Coolant must not creep under the terminal box of a servo motor (IP65, oil mist, 10,000 a year). The seal lies in a recess in the box's foot, 50.4 mm wide, 56.8 long and 1.5 deep with 3.5 mm corner radii, whose metal rim lands on the motor; the surface it presses on is an aluminium extrusion left unmachined. Taking the centre of the four M3 screws, 43 mm across by 46 along, as datum, the recess is shifted 1.4 mm to the front, and the box's 44.4 by 48 mm opening, with a round post at each screw, 3.3 mm in radius and bored 3.4 mm, is centred.

An extruded face can be slightly hollow and carries die lines, so I want more rubber than a machined joint needs. Nitrile sheet 2 mm thick in the 1.5 mm recess is squeezed by a quarter, 0.5 mm, and the rim stops the screws from crushing it further.

Nitrile stands oil, and a flat outline like this is cut on a steel-rule die, with hardly any tooling to pay for.

The outside is 0.08 mm smaller than the recess all round, so it drops into the upturned box, or tucks in by hand where the die cut it a little large. That play doesn't hold it once the box is turned over, and a seal that slips out is pinched under the rim, so tack it to the recess's floor with a few thin dabs of contact adhesive first. The inside follows the box's opening, leaving 2.9 mm of width along the sides and rear and 5.7 at the front. Rubber has to bulge somewhere when squeezed, and the open middle gives it room.

Each screw passes through the seal, so the 3.2 mm holes have 3.1 mm of rubber round them on the inner side and at least 2 mm toward the rim. On the inner side the post squeezes only the first 1.6 mm; the rest stands out into the opening and doesn't seal.

CAD program (CadQuery, mm):

```python
"""Box gasket."""

import math
import cadquery as cq

BOX_W = 52.4
BOX_L = 56
BOX_FLARE = 2.8
BOX_WALL = 4
BOX_RIM, BOX_RECESS_R = 1, 3.5  # the rim round the gasket's recess bears on the housing and sets the squeeze
BOX_SCREWS = (43, 46)
GASKET_HOLE = 3.2
GASKET_WEB = 3.1
BOX_GASKET_T = 2


def square(across, along=None):
    return [(i * across / 2, j * (along or across) / 2) for i, j in ((1, 1), (-1, 1), (-1, -1), (1, -1))]


def posted_window(across, along, posts, post_r, corner, thickness):
    """A rectangle that leaves a round post in each corner."""
    x, y = across / 2, along / 2
    px, py = posts[0] / 2, posts[1] / 2
    # where the post meets the long and the short sides, and the middle of its arc
    ax = px - math.sqrt(post_r**2 - (y - py) ** 2)
    ay = py - math.sqrt(post_r**2 - (x - px) ** 2)
    mx, my = px - post_r * math.sqrt(0.5), py - post_r * math.sqrt(0.5)
    return (
        cq.Workplane("XY")
        .moveTo(-ax, y)
        .lineTo(ax, y)
        .threePointArc((mx, my), (x, ay))
        .lineTo(x, -ay)
        .threePointArc((mx, -my), (ax, -y))
        .lineTo(-ax, -y)
        .threePointArc((-mx, -my), (-x, -ay))
        .lineTo(-x, ay)
        .threePointArc((-mx, my), (-ax, y))
        .close()
        .extrude(thickness)
        .edges("|Z")
        .fillet(corner)
    )


def box_section(flare, inset, corner, thickness):
    """The power box's outline, as a sheet."""
    return (
        cq.Workplane("XY", origin=(0, -flare / 2, 0))
        .rect(BOX_W - 2 * inset, BOX_L + flare - 2 * inset)
        .extrude(thickness)
        .edges("|Z")
        .fillet(corner)
    )


def gasket(blank, window, screws):
    return (
        blank.cut(window)
        .faces(">Z")
        .workplane(origin=(0, 0, 0))
        .pushPoints(square(*screws))
        .hole(GASKET_HOLE)
    )


window = posted_window(
    BOX_W - 2 * BOX_WALL, BOX_L - 2 * BOX_WALL, BOX_SCREWS, GASKET_HOLE / 2 + GASKET_WEB, 1, BOX_GASKET_T
)

result = gasket(box_section(BOX_FLARE, BOX_RIM + 0.08, BOX_RECESS_R, BOX_GASKET_T), window, BOX_SCREWS)
```
